Two parallel rods, 34 mm apart, guide the sliders of a pair of rice-cutting combs. Each rod spans two steel frame plates, whose inner faces stand 80 mm to either side of the machine's middle. The plates are 2.5 mm thick, have 4.5 mm holes for the rod ends, and are screwed up after the rods are in; nothing may stand out more than 0.3 mm beyond them.

Both sliders run on both rods. Each is 30 mm long, is bored to suit the rod with 0.25 mm of play, and moves between 28 and 44 mm from the middle, once a second. Rice pushes each comb back with up to 30 N along the rods, 72 mm in front of the line midway between them. The place is damp and gets no oil. Yearly need: 4,800.

The push itself runs along the rods and doesn't bend them; its offset does. It twists each slider with 30·72 = 2,160 N mm, which the two rods share. On a 6 mm rod, 1,080 N mm gives 32·1,080/(π·6³) = 51 MPa. A 4 mm rod would see 172 MPa and bend five times as far, so I take 6.

Ground bar of 303 stainless needs no oil against rust and gives the sliders a smooth track. Only the ends are turned.

Each end has a spigot of 4.4 mm diameter, 2.6 long, for the plate's hole. The shoulders behind them are 159.6 mm apart, so the plates trap the rod with 0.4 mm of float, and it needs no screw. Pushed hard to one side, a spigot stands out of its plate by only 0.1 mm. Small lead-ins help the spigots into their holes.

CAD program (CadQuery, mm):

```python
"""Comb rod. It lies along z with one end at z = 0; the machine's middle is at z = 82.4."""

import cadquery as cq

COMB_ROD = [(4.4, 2.6), (6, 159.6), (4.4, 2.6)]
LEAD = 0.4

rod = cq.Workplane("XY")
z = 0
for d, length in COMB_ROD:
    rod = rod.union(cq.Workplane("XY", origin=(0, 0, z)).circle(d / 2).extrude(length))
    z += length

# a lead-in at each end
rod = rod.faces("<Z or >Z").edges().chamfer(LEAD)

result = rod
```
